Between a spinning plastic impeller and a fixed steel floor, this part takes the impeller's thrust and stops delivered liquid from leaking back to the inlet.
- Impeller: flat annular face out to 43 mm, with a 38 mm neck standing up from it through the floor.
- Floor: flat stainless sheet with a 38.8 mm hole.
- Room: 2.2 mm between face and floor with the impeller pushed back. At least 1 mm of that must remain as float.
- Thrust up to 80 N at 3450 rpm.
- Lubricated only by coolant, to 60 °C.
- It should be replaceable without tools once the stage is open.
- 25,000 a year.

The rubbing speed is the hard part: at about 20 mm radius it is 7.4 m/s. Polycarbonate straight on steel would soon wear, so a loose ring of bearing-grade PEEK goes between. It keeps its strength if the film gets hot, and needs no lubricant but the coolant.

The ring is 1 mm thick, which leaves 1.2 mm of float. Its 38.4 mm bore has 0.2 mm a side on the neck, so the neck keeps it in place and it needs no fixing; it lifts out by hand. The outside is 45 mm, 1 mm beyond the impeller's face all round, so the face always bears right out to its edge. That is 294 mm², or 0.27 MPa at 80 N.

A flat ring in a costly plastic is best moulded to size, since cutting it from sheet would waste most of the material.

The model, in build123d:

```python
"""Wear ring."""

from build123d import *

WEAR_D = 45
WEAR_BORE = 38.4
WEAR_T = 1


def outline(corners):
    """A face through corners (u, v) or (u, v, radius)."""
    with BuildSketch() as face:
        Polygon(*[c[:2] for c in corners], align=None)
        for u, v, radius in [c for c in corners if len(c) == 3]:
            fillet(face.vertices().sort_by_distance((u, v, 0))[0], radius)
    return face.sketch


def turned(corners):
    """A body of revolution about z through corners (r, z) or (r, z, radius)."""
    with BuildPart() as body:
        with BuildSketch(Plane.XZ):
            add(outline(corners))
        revolve(axis=Axis.Z)
    return body.part


outside = WEAR_D
inside = WEAR_BORE
z0 = 0
z1 = WEAR_T

result = turned([(inside / 2, z0), (outside / 2, z0), (outside / 2, z1), (inside / 2, z1)])
```
